- Inner layer of a drone's fuselage wall, glued to a 3 mm outer panel; 400 a year, kept dry.
- Datum: y forward from the wing's root leading edge, z up from the wing's flat underside, mm.
- Through it pass rods Ø8 at (118, -61) and (-158, -20), tubes Ø20 at (-84, 12.6) and Ø10 at (-180, 7.5), a bar 12 x 5 at (-120, 12.6), plugs 8 wide x 16 high at (-102.5, 11) and (-65, 11), and a small screw at (-186, 34).
- It locates 14 mm tabs: a 6 mm bulkhead, front face y = 156, z = -28 and 0; 3 mm frames, front faces y = 7, -43, -197, z = -38 and 0; a 3 mm tray, underside z = -55, y = 4, 72, 136.
- A shelf rests at z = -12 behind y = -209.
- Floor's upper face: z = -73, rising at both ends. Covers' underside: z = 38. Ahead of y = -43 a lid's edge takes over, at z = 31 and falling 3.5 degrees forward.
- An arming socket's back needs 15 x 41 at (-24, -24).
- Launch: 480 N forward on a rod's end.

The rod's push decides the thickness. In the outer panel alone, 480 N on an 8 mm rod bears 480 / (8 × 3) = 20 MPa. A second 3 mm layer halves that to 10 MPa, so I use the same plywood and glue it on.

Everything else is an outline with holes, which a laser cuts in one pass, with no tooling. The frames' slots are 0.3 mm wider than the frames are thick, so the tabs go in without force. In a slot 3 mm deep that play lets a frame stand about 6 degrees askew, so a jig must hold the frames square while the glue dries. The piece runs from y = -286 to 164. That leaves about 8 mm of wood ahead of the bulkhead's slots and closes them.

Behind y = -203.5 the top edge drops to z = -12 and becomes the ledge for the shelf. Six windows with 6 mm corners take out wood between the loaded holes. One of them, 24 x 52 mm, gives room for the back of the arming socket. The floor edge follows the hull with a 0.1 mm glue gap.

The part in FreeCAD (millimetres):

```python
"""Doubler, drawn flat: the solid's x is the brief's y, its y is the brief's z, and its z is the thickness. Names and comments keep the brief's y and z."""

from math import radians, sin, tan
import FreeCAD as App
import Part
from FreeCAD import Vector

GLUE = 0.1  # a glue line
PLY = 3
TAPPING_HOLE = 3.2
SPAR_Y = -84
SPAR_Z = 12.6
JOINER_D = 20
REAR_Y = -180
REAR_Z = 7.5
REAR_JOINER_D = 10
LEAD_Y = -102.5
HOSE_Y = -65
COUPLING = (16, 8, 10)
COUPLING_Z = 11
TIE_Y = -120
TIE_W = 12
TIE_T = 5
TOP = 41
NOSE_SLOPE = 3.5
BOOM_SLOPE = 1
SHOULDER = 10
NOSE_Y = 196
CENTRE_Y = -43
HATCH_Y = -200
WELL_Y = -712
END_Y = -868
FIREWALL_Y, FIREWALL_T = 156, 6
BELLY_Z = -76
BELLY_R = 60
BELLY = [(FIREWALL_Y, -58), (105, BELLY_Z), (HATCH_Y, BELLY_Z), (-290, -28), (END_Y, -6)]
CHIN = [(FIREWALL_Y, -46), (NOSE_Y, -20)]  # the wall's lower edge ahead of the bulkhead
WELL_Z = 14
DOUBLER_Y = (-286, 164)
FRAME_TABS = (-38, 0)
FIREWALL_TABS = (-28, 0)
TAB_W = 14
TRAY_Z = -55
TRAY_TABS = (4, 72, 136)
SHELF_Z = -12
LAUNCH_RODS = [(118, -61), (-158, -20)]
LAUNCH_ROD_D = 8
COVER_RAIL = 8
RAIL_SIDE_SCREW_Y = -186
BATTERY, BATTERY_Y = (88, 140, 75), 77  # a battery's size and the y of its middle; its rear end places the frame at y = 7


def top(y):
    """Height of the fuselage's back."""
    return TOP - max(y - CENTRE_Y, 0) * tan(radians(NOSE_SLOPE)) - max(HATCH_Y - y, 0) * tan(radians(BOOM_SLOPE))


def belly(y):
    """Height of the fuselage's underside, between its bends."""
    (y0, z0), (y1, z1) = next(((a, b) for a, b in zip(BELLY, BELLY[1:]) if y >= b[0]), BELLY[-2:])
    return z0 + (z1 - z0) * (y - y0) / (y1 - y0)


FRAME_Y = {"stop": BATTERY_Y - BATTERY[1] / 2, "wing": CENTRE_Y, "hatch": HATCH_Y + PLY}  # front faces
RAIL_SIDE_SCREW = (RAIL_SIDE_SCREW_Y, TOP - PLY - COVER_RAIL / 2)
THICKNESS = Vector(0, 0, PLY)


def outline(points, radii=0):
    """A polygon; radii rounds its corners, all alike or one number a corner."""
    radii = radii if isinstance(radii, (list, tuple)) else [radii] * len(points)
    corners = [Vector(y, z, 0) for y, z in points]
    starts, ends, arcs = [], [], []
    for i, (corner, radius) in enumerate(zip(corners, radii)):
        if not radius:
            starts.append(corner)
            ends.append(corner)
            arcs.append(None)
            continue
        back = (corners[i - 1] - corner).normalize()
        ahead = (corners[(i + 1) % len(corners)] - corner).normalize()
        half = back.getAngle(ahead) / 2
        start = corner + back * (radius / tan(half))
        end = corner + ahead * (radius / tan(half))
        middle = corner + (back + ahead).normalize() * (radius / sin(half) - radius)
        starts.append(start)
        ends.append(end)
        arcs.append(Part.Arc(start, middle, end).toShape())
    edges = []
    for i, arc in enumerate(arcs):
        if arc:
            edges.append(arc)
        edges.append(Part.LineSegment(ends[i], starts[(i + 1) % len(starts)]).toShape())
    return Part.Face(Part.Wire(edges))


def panel(u0, u1, v0, v1, radius=0):
    return outline([(u0, v0), (u1, v0), (u1, v1), (u0, v1)], radius).extrude(THICKNESS)


def slot(y, z, width, height):
    """A rectangular opening about its middle."""
    return Part.makeBox(width, height, PLY, Vector(y - width / 2, z - height / 2, 0))


def hole(y, z, d):
    return Part.makeCylinder(d / 2, PLY, Vector(y, z, 0))


def tie_slot():
    return panel(TIE_Y - TIE_W / 2 - 0.2, TIE_Y + TIE_W / 2 + 0.2, SPAR_Z - TIE_T / 2 - GLUE, SPAR_Z + TIE_T / 2 + GLUE)


def wing_holes():
    """The openings for the two tubes, the bar and the plugs."""
    holes = [hole(y, z, d) for y, z, d in ((SPAR_Y, SPAR_Z, JOINER_D + 0.3), (REAR_Y, REAR_Z, REAR_JOINER_D + 0.3))]
    holes += [slot(y, COUPLING_Z, COUPLING[1] + 0.3, COUPLING[0] + 2 * GLUE) for y in (LEAD_Y, HOSE_Y)]
    return holes + [tie_slot()]


def hull_profile(inset):
    """All that lies above the belly, inset from its skin; drawn in y and z."""
    (y0, z0), (y1, z1) = BELLY[:2]
    points = [(2 * y0 - y1, 2 * z0 - z1), *BELLY[1:-1], (END_Y - 20, belly(END_Y - 20)), (END_Y - 20, 80), (2 * y0 - y1, 80)]
    return outline(points, [0, BELLY_R, BELLY_R, BELLY_R, 0, 0, 0]).makeOffset2D(-inset)


def side_profile():
    points = [(NOSE_Y, top(NOSE_Y) - SHOULDER), CHIN[1], CHIN[0], (FIREWALL_Y, -90), (END_Y, -90), (END_Y, WELL_Z), (WELL_Y, WELL_Z),
              (WELL_Y, top(WELL_Y) - PLY), (HATCH_Y, TOP - PLY), (CENTRE_Y, TOP - PLY), (CENTRE_Y, TOP - SHOULDER)]
    return outline(points)


rear, front = DOUBLER_Y
limits = outline([(front, 50), (front, -90), (rear, -90), (rear, SHELF_Z), (HATCH_Y - 3.5, SHELF_Z), (HATCH_Y - 3.5, 50)])
doubler = side_profile().extrude(THICKNESS)
doubler = doubler.common(hull_profile(PLY + GLUE).extrude(THICKNESS))
doubler = doubler.common(limits.extrude(THICKNESS))

openings = wing_holes()
openings += [hole(y, z, LAUNCH_ROD_D + 0.3) for y, z in LAUNCH_RODS]
openings.append(hole(*RAIL_SIDE_SCREW, TAPPING_HOLE))
for y, thickness, tabs in ((FIREWALL_Y, FIREWALL_T, FIREWALL_TABS), *[(FRAME_Y[name], PLY, FRAME_TABS) for name in ("stop", "wing", "hatch")]):
    openings += [slot(y - thickness / 2, z, thickness + 0.3, TAB_W + 0.2) for z in tabs]
openings += [slot(y, TRAY_Z + PLY / 2, TAB_W + 0.3, PLY + 0.1) for y in TRAY_TABS]
for window in ((-35, -11, -50, 2), (22, 62, -42, 12), (72, 138, -42, 8), (-140, -58, -60, -12), (-188, -150, -62, -36), (-244, -212, -44, -22)):
    openings.append(panel(*window, 6))

result = doubler.cut(openings).removeSplitter()
Part.show(result)
```
